- Job: back a short length of the top centre seam in a drone's hull, where two half shells meet edge to edge with a 0.15 mm gap.
- Datum: x aft from the rear edge of the wing opening, on the seam.
- The shells are 1.5 mm thick. Their inner faces fall away from the seam by about 3° on each side and curve gently along x.
- A bulkhead's front face stands at x = 63 mm.
- The tail twists the hull with up to 9 N·m. The hull encloses about 30,000 mm² here.
- It is inside the hull, at −20 to +50 °C, and may get damp.
- 100 are needed a year.

The twist sets up a shear flow of 9,000 N·mm / (2 × 30,000 mm²) = 0.15 N/mm, or about 9 N over this length. The strip's real work is to hold two thin edges flush, so it has to match the shells' inner faces.

A flat strip would touch only along its two long edges, because the faces fall away on both sides. At the seam, where it is needed, it would stand off by about 12 mm × tan 3° = 0.6 mm. Sintered PA12 takes the curved, ridged shape directly and needs no tool.

It is 24 mm wide, which gives each shell a bond almost 12 mm wide and 62 mm long. At 1.2 mm thick it adds little mass. A 0.1 mm glue line is allowed above it. The ends stop 1 mm from the wing opening and 0.3 mm from the bulkhead, and the corners are rounded to 2 mm.

The part in CadQuery (millimetres):

```python
"""Crown strip. Backs the top centre seam between the wing opening and the bulkhead.

x runs aft and z up, with the seam at y = 0. The brief's x = 0, the opening's rear edge, is x = 800 here (SADDLE_X[1]);
the bulkhead's front face is at REAR_F.
"""

import math
import cadquery as cq

HULL = [  # x, half width, top, bottom, fullness, draft toward the centre seam
    (54, 22, 21, -22, 2.0, 0),
    (60, 41, 32, -38, 2.3, 0),
    (80, 62, 42, -59, 2.6, 0.02),
    (129, 77, 45, -86, 2.8, 0.05),
    (200, 88, 47, -135, 2.8, 0.05),
    (290, 93, 48, -172, 2.8, 0.05),
    (380, 96, 47, -181, 2.8, 0.05),
    (500, 96, 44, -184, 2.8, 0.05),
    (650, 95, 31, -189, 2.8, 0.05),
    (800, 90, 6, -188, 2.8, 0.05),
    (880, 84, 1, -171, 2.8, 0.05),
    (980, 73, 4, -138, 2.7, 0.05),
    (1100, 55, 6, -102, 2.6, 0.05),
    (1250, 38, 5, -68, 2.4, 0.05),
    (1380, 30, 4, -46, 2.4, 0.04),
    (1470, 25, 1, -38, 2.3, 0.02),
    (1495, 20, -4, -33, 2.1, 0),
    (1506, 12, -10, -27, 2.0, 0),
    (1511, 4, -15, -21, 2.0, 0),
]
WAIST = 0.55  # the widest line, as a share of the depth
SHELL = 1.5
BOND = 0.1  # epoxy line
PLAY = 0.3  # to the bulkhead
STRIP_W = 24
STRIP_T = 1.2
PLY = 4
PACK_F = 499
REAR_F = 863
SADDLE_X = (PACK_F + PLY, 800)


def blend(rows, at):
    """The row at a place between the given ones, on curves that never overshoot them."""
    xs = [r[0] for r in rows]
    k = min(max(sum(x <= at for x in xs) - 1, 0), len(xs) - 2)
    h = xs[k + 1] - xs[k]
    t, out = (at - xs[k]) / h, []
    for ys in list(zip(*rows))[1:]:
        before, rate, after = ((ys[i + 1] - ys[i]) / (xs[i + 1] - xs[i]) for i in (max(k - 1, 0), k, min(k + 1, len(xs) - 2)))
        p, q = (2 * a * rate / (a + rate) if a * rate > 0 else 0 for a in (before, after))
        out.append((1 + 2 * t) * (1 - t) ** 2 * ys[k] + t * (1 - t) ** 2 * h * p + t * t * (3 - 2 * t) * ys[k + 1] + t * t * (t - 1) * h * q)
    return out


def stations(rows, start, end, step=18):
    """Places from start to end at even steps along the surface."""
    fine = [start + (end - start) * k / 400 for k in range(401)]
    sizes = [blend(rows, x)[:3] for x in fine]
    run = [0]
    for a, b in zip(sizes, sizes[1:]):
        run.append(run[-1] + math.hypot(fine[1] - start, max(abs(v - u) for u, v in zip(a, b))))
    count = max(round(run[-1] / step), 3)
    places = [start]
    for k in range(1, count):
        s = run[-1] * k / count
        i = sum(r <= s for r in run) - 1
        places.append(fine[i] + (fine[1] - start) * (s - run[i]) / (run[i + 1] - run[i]))
    return [*places, end]


def spline(point, start, end, count):
    """A smooth edge through point(t), t from start to end."""
    step, tiny = (end - start) / count, 1e-3
    ways = [(point(start + step * tiny) - point(start)) * (1 / tiny), (point(end) - point(end - step * tiny)) * (1 / tiny)]
    return cq.Edge.makeSpline([point(start + step * k) for k in range(count + 1)], ways, parameters=list(range(count + 1)), scale=False)


def hull_point(x, turn, depth=0.0):
    """On the right side, from the crown (turn 0) to the keel (pi), depth under the outside."""
    def outside(x, turn):
        half, top, bottom, full, draft = blend(HULL, x)
        waist, s, c = bottom + WAIST * (top - bottom), math.sin(turn), math.cos(turn)
        r = (abs(s) ** full + abs(c) ** full) ** (-1 / full)
        return cq.Vector(x, half * r * s, waist + r * c * ((top - waist if c > 0 else waist - bottom) - draft * half * r * abs(s)))

    p = outside(x, turn)
    if not depth:
        return p
    n = (outside(x + 1, turn) - outside(x - 1, turn)).cross(outside(x, turn + 0.05) - outside(x, turn - 0.05)).normalized()
    return p - cq.Vector(0, n.y, n.z) * (depth / (n.y**2 + n.z**2))


def hull_side(x, depth):
    return spline(lambda turn: hull_point(x, turn, depth), 0, math.pi, 16)


def both_sides(edge):
    return cq.Wire.assembleEdges([edge, edge.mirror("XZ")])


def hull(start, end, depth=0.0):
    """The fuselage as a solid, from one x to another."""
    return cq.Solid.makeLoft([both_sides(hull_side(x, depth)) for x in stations(HULL, start, end)])


CROWN = -45

front, rear = SADDLE_X[1] + 1, REAR_F - PLAY
span = round(front) - 4, round(rear) + 4

outline = (
    cq.Workplane("XY", origin=((front + rear) / 2, 0, CROWN))
    .rect(rear - front, STRIP_W)
    .extrude(120)
    .edges("|Z")
    .fillet(2)
)
strip = (
    cq.Workplane(obj=hull(*span, SHELL + BOND))
    .intersect(outline)
    .cut(cq.Workplane(obj=hull(span[0] - 1, span[1] + 1, SHELL + BOND + STRIP_T)))
)

result = strip
```
